Design the cylinder that closes the back of a spindle clamp in a rotary table; 160 are needed a year. Depths run backward from its front face, which presses on the rims of the clamp plates.

- **Housing:** pocket 146 H7, open at 29.87 mm. The face round its mouth must stay free for a sub-plate. Ten M6 threads on a 133 mm circle, every 30° but none at top or bottom. Their cap screws are self-sealing, with an O-ring under the head.
- **Ring piston:** 121.85 outside, 70 bore, 17.67 long. Fully back, its nose stands at 0.2 mm and its O-ring grooves end at 13.67.
- **Oil:** 34 bar, from a tube 8 mm across, 67 mm above the axis, ending at 5.87 mm. Air must escape.
- **Return springs:** they pull 3.3 kN forward on a 70 mm shaft snap ring, whose rear face lies at 2.57 mm.
- **Spindle end:** 60 mm across, turning, with a lip seal 60 × 75 × 8. Coolant outside.
- **Service:** it comes out from the rear.

At 34 bar the ring between 122 and 70 mm pushes the plate back with 7,841 mm² × 3.4 MPa = 26.7 kN. Less the springs' 3.3 kN, that is 2.3 kN for each of ten screws. Cylinder, inner hub and seal seat are one piece, so there is no joint between them to leak.

It is turned from C45 tube. The cylinder is roughed on the mill, then both its walls are fine-turned and polished for the O-rings. Blackening finishes it.

The cylinder is 17.87 deep, which gives the piston its 0.2 gap. The whole plate is 29.37 long and ends 0.5 inside the pocket.

The outer wall is 12 thick, and the tube's 8 mm bore runs in it with 2 mm of steel on each side. From there a 3.3 hole leads to a crescent at the cylinder's top, where air gathers. The crescent begins 1.2 behind the piston's O-ring groove.

An O-ring seals the rim, and the screws' own O-rings seal the ten through holes. Two blind M6 threads take pulling screws without opening a leak.

The model, in OpenSCAD:

```openscad
// Rear plate. The ring cylinder, with the seat of the rear seal. It is centred and sealed in the housing by its rim.

$fn = 96;
RING_FN = 360;  // facets of the large turned faces
eps = 0.01;

M6 = [6, 1];
CLEAR = 6.6;
COUNTERBORE = 10.5;
TAP_RUN_OUT = 2.5;  // pitches of core hole under a blind thread
SLIP = 0.03;  // off a spigot's diameter
DRILL_ANGLE = 118;
EDGE = 0.5;  // broken edges
LEAD_IN = 1;  // edges that an O-ring passes
REAR_BEARING = [55, 90, 18];
REAR_SEAL = [60, 75, 8];
GROOVE = [1.15, 2];  // room for the 1.5 mm O-ring in a bore: depth and width
SEAL_SUNK = 0.5;  // a lip seal under the face round it
HOUSING_DEPTH = 130;
TAIL_Y = 76;
REAR_Y = TAIL_Y + REAR_BEARING[2];  // floor of the housing's rear counterbore
REAR_D = 146;
REAR_PCD = 133;
REAR_SINK = 6.5;
PLATE_END_Y = HOUSING_DEPTH - 0.5;
CARRIER_T = 4;
DISC_T = 0.61;
SHIM_T = 0.91;
PACK_T = 2 * DISC_T + SHIM_T;
PACK_Y = REAR_Y + CARRIER_T;
PLATE_Y = PACK_Y + PACK_T;
PISTON_D = 122;
PISTON_BORE = 70;
PISTON_PLAY = 0.15;
CYLINDER_END_Y = 118;
HUB_BORE = 61;
PLATE_GROOVE_Y = 110;
PULL_DEPTH = 10;
CYLINDER_R = 0.4;
SNAP_Y = 101.2;
SNAP_GROOVE_D = 68.8;
SNAP_SLOT = 1.6;
FEED_R = 67;
FEED_D = 3.3;
TUBE_D = 8;
TUBE_L = 17;
TUBE_IN = 5;
TUBE_PLAY = 0.2;
// a crescent in the cylinder's wall, behind the piston's O-ring
INLET_D = 20;
INLET_W = 3;
INLET_REACH = 6.5;

function spaced(count, start = 0) = [for (k = [0 : count - 1]) start + 360 * k / count];

REAR_ANGLES = [for (a = spaced(12)) if (a % 180 != 90) a];  // none at the top, where the oil feed is, and none at the bottom

PLATE_FLOOR = CYLINDER_END_Y - PLATE_Y;
PLATE_L = PLATE_END_Y - PLATE_Y;
HUB_D = PISTON_BORE - PISTON_PLAY;
PLATE_SEAL_SEAT = PLATE_L - REAR_SEAL[2] - SEAL_SUNK;
// grooves: diameter, start, end
PLATE_GROOVE = [REAR_D - 2 * GROOVE[0], PLATE_GROOVE_Y - PLATE_Y, PLATE_GROOVE_Y - PLATE_Y + GROOVE[1]];
SNAP_GROOVE = [SNAP_GROOVE_D, SNAP_Y - PLATE_Y, SNAP_Y + SNAP_SLOT - PLATE_Y];
TUBE_SEAT = REAR_Y - TUBE_IN + TUBE_L + TUBE_PLAY - PLATE_Y;

function arc(centre, r, from, to, steps = 12) =
    [for (k = [0 : steps]) let (a = from + (to - from) * k / steps) centre + r * [cos(a), sin(a)]];

// Places on a bolt circle.
module round_about(diameter, angles, z = 0) {
    for (a = angles)
        rotate([0, 0, a]) translate([diameter / 2, 0, z]) children();
}

// A hole down from the face at z = 0.
module drill(diameter, depth) {
    translate([0, 0, -depth]) cylinder(d = diameter, h = depth + eps);
}

// A blind hole up from the face at z = 0, that ends in the drill's point.
module drill_pointed(diameter, depth) {
    rotate_extrude()
        polygon([
            [0, -eps],
            [diameter / 2, -eps],
            [diameter / 2, depth],
            [0, depth + diameter / 2 / tan(DRILL_ANGLE / 2)]
        ]);
}

// A thread, and its deeper core hole.
module tap(thread, depth) {
    drill(thread[0], depth);
    drill(thread[0] - thread[1], depth + TAP_RUN_OUT * thread[1]);
}

// A countersunk mouth for a hole up from the face at z = 0.
module lead_in(diameter, length) {
    translate([0, 0, -eps])
        cylinder(r1 = diameter / 2 + length + eps, r2 = diameter / 2 - eps, h = length + 2 * eps);
}

module counterbore(sink, depth) {
    drill(CLEAR, depth + eps);
    drill(COUNTERBORE, sink);
}

// Half the section of the turned piece.
module section() {
    rim = (REAR_D - SLIP) / 2;
    seal = REAR_SEAL[1] / 2;
    wall = PISTON_D / 2;
    hub = HUB_D / 2;
    polygon(concat(
        // bore and seat of the seal
        [
            [HUB_BORE / 2, 0],
            [HUB_BORE / 2, PLATE_SEAL_SEAT],
            [seal, PLATE_SEAL_SEAT],
            [seal, PLATE_L - EDGE],
            [seal + EDGE, PLATE_L]
        ],
        // rim, with the groove of its O-ring
        [
            [rim - EDGE, PLATE_L],
            [rim, PLATE_L - EDGE],
            [rim, PLATE_GROOVE[2]],
            [PLATE_GROOVE[0] / 2, PLATE_GROOVE[2]],
            [PLATE_GROOVE[0] / 2, PLATE_GROOVE[1]],
            [rim, PLATE_GROOVE[1]],
            [rim, EDGE],
            [rim - EDGE, 0]
        ],
        // ring cylinder
        [[wall + LEAD_IN, 0], [wall, LEAD_IN]],
        arc([wall - CYLINDER_R, PLATE_FLOOR - CYLINDER_R], CYLINDER_R, 0, 90),
        arc([hub + CYLINDER_R, PLATE_FLOOR - CYLINDER_R], CYLINDER_R, 90, 180),
        // hub, with the groove of the snap ring
        [
            [hub, SNAP_GROOVE[2]],
            [SNAP_GROOVE[0] / 2, SNAP_GROOVE[2]],
            [SNAP_GROOVE[0] / 2, SNAP_GROOVE[1]],
            [hub, SNAP_GROOVE[1]],
            [hub, EDGE],
            [hub - EDGE, 0]
        ]
    ));
}

module plate() {
    difference() {
        rotate_extrude($fn = RING_FN) section();

        round_about(REAR_PCD, REAR_ANGLES, PLATE_L) counterbore(REAR_SINK, PLATE_L);

        // to draw it out of its pocket; blind, so that they don't leak
        round_about(REAR_PCD, spaced(2, 15), PLATE_L) tap(M6, PULL_DEPTH);

        // oil feed
        translate([0, FEED_R, 0]) {
            drill_pointed(TUBE_D, TUBE_SEAT);
            lead_in(TUBE_D, EDGE);
            drill_pointed(FEED_D, PLATE_FLOOR);
        }

        // inlet, flush with the cylinder's floor
        translate([0, (PISTON_D - INLET_D) / 2 + INLET_REACH, PLATE_FLOOR])
            mirror([0, 0, 1]) cylinder(d = INLET_D, h = INLET_W, $fn = 192);
    }
}

plate();
```
